The suction of a small robot vacuum cleaner comes from one radial fan wheel, to be designed here. Heights are measured up from the lower end of the motor's shaft.

- Shaft: 2 mm steel, knurled, pointing down.
- Above: a motor cup 29 mm across, its bottom at 7.7 mm; under it the motor's two screw heads, 5.6 mm across, centred 8.5 mm either side of the axis and reaching down to 5.3 mm; round it a cover plate at 16.5 mm, with a 40 mm inlet.
- Below: the scroll's floor at −2.8 mm. Scroll wall: 29.5 mm from the axis at its closest.
- Turns anticlockwise seen from above: 13,900 rpm in use, 17,000 when the air is blocked.
- Needed: 1 kPa, at 4 mN m of torque.
- The air is filtered, at room temperature, and enters from above.
- It must run true without a balancing step.
- 100,000 a year.

Pressure fixes the diameter. At 56 mm and 13,900 rpm the rim moves at 41 m/s, and half of 1.2 × 41² is 1 kPa. That leaves 1.5 mm to the scroll at its closest.

The wheel is open on top, so it comes out of a simple two-part mould, in ABS. Eleven blades curve back from the direction of turning. They start 16 mm from the axis and so pass outside the motor cup. They end 0.6 mm under the cover plate, to keep leakage small.

At 17,000 rpm the tall blades try to lean outward. With 12.7 mm of height and 1.5 mm at the root they see under 20 MPa, so each root has a 1 mm radius and stands on a disc 3.2 mm thick. The hoop stress, density times rim speed squared, is only 2.6 MPa.

A 1.97 mm bore, 6.5 mm long, presses on the shaft. The even spacing of the blades helps balance.

The model, in build123d:

```python
"""Impeller. Open, with blades curved back from an anticlockwise turn."""

from math import cos, radians, sin, tan
from build123d import *

DRAFT = 0.6  # degrees on hidden faces
GRIP = 0.08
MOTOR_370 = dict(d=24.4, long=30.8, boss=(6.2, 1.7), shaft=(2, 6.5), screw=3, holes=17)
IMPELLER_D = 56
BLADES = 11
FAN_PLATE_Z = 34
IMPELLER_Z = 17.5
IMPELLER_DISC, BLADE_ROOT = 3.2, 1  # the disc that holds the blades upright at speed, and the radius at their roots
ADD, CUT = Mode.ADD, Mode.SUBTRACT


def slope(angle):
    return tan(radians(angle))


def tight(d):
    """The hole in plastic that grips a steel pin or shaft."""
    return round(d - min(GRIP, 0.014 * d), 2)


def polar(radius, angle, centre=(0, 0)):
    return centre[0] + radius * cos(radians(angle)), centre[1] + radius * sin(radians(angle))


def put(solid, mode=ADD, pair=False):
    add([solid, solid.mirror(Plane.YZ)] if pair else solid, mode=mode)


def post(d, root, tip, draft=DRAFT, mode=ADD):
    """A round post along z, d across at its tip and wider at its root."""
    plane, high = Plane((0, 0, root), (1, 0, 0), (0, 0, tip - root)), abs(tip - root)
    put(Solid.make_cone(d / 2 + high * slope(draft), d / 2, high, plane) if draft else Solid.make_cylinder(d / 2, high, plane), mode)


def pad(root, tip, draft=DRAFT, mode=ADD, pair=False, sketch=None):
    """Extrudes a sketch from z = root to z = tip; it narrows on the way."""
    solid = extrude(sketch, amount=abs(tip - root), taper=draft, mode=Mode.PRIVATE)
    put((solid if tip > root else solid.mirror(Plane.XY)).translate((0, 0, root)), mode, pair)


def outline(*points):
    """A polygon; a third number on a point rounds that corner."""
    with BuildSketch(mode=Mode.PRIVATE) as shape:
        Polygon(*(p[:2] for p in points), align=None)
        for u, v, r in (p for p in points if len(p) == 3):
            fillet(shape.vertices().sort_by_distance((u, v, 0))[0], r)
    return shape.sketch


def turned(*points, mode=ADD):
    """Revolves an outline of (radius, z) about z."""
    put(revolve(Plane.XZ * outline(*points), Axis.Z, mode=Mode.PRIVATE), mode)


def seat(d, mouth, floor, lead=0.3, land=None):
    """A bore with a lead-in chamfer; with a land, only so much of it grips, and the rest has draft."""
    way = 1 if floor > mouth else -1
    flare = (abs(floor - mouth) - land) * slope(1.5) if land else 0
    knee = [(d / 2, floor - way * land)] if land else []
    turned((0, mouth), (d / 2 + flare + lead, mouth), (d / 2 + flare, mouth + way * lead), *knee, (d / 2, floor), (0, floor), mode=CUT)


r, high = IMPELLER_D / 2, FAN_PLATE_Z - 0.6 - IMPELLER_Z
with BuildPart() as impeller:
    post(IMPELLER_D + 4 * BLADE_ROOT, 0, IMPELLER_DISC, 0)
    with BuildSketch(mode=Mode.PRIVATE) as blade:
        SlotArc(Edge.make_three_point_arc(polar(17, 0), polar(22, -21), polar(r - 0.9, -38)), 1.5)
    with PolarLocations(0, BLADES):
        pad(IMPELLER_DISC, high, 0.9, sketch=blade.sketch)
    roots = impeller.faces().filter_by(Plane.XY).sort_by(Axis.Z)[1].inner_wires()
    fillet([edge for root in roots for edge in root.edges()], BLADE_ROOT)
    post(IMPELLER_D - 2 * high * slope(DRAFT), 0, high, mode=Mode.INTERSECT)
    post(6, IMPELLER_DISC, 6.5)
    seat(tight(MOTOR_370["shaft"][0]), 6.5, 0)

result = impeller.part
```
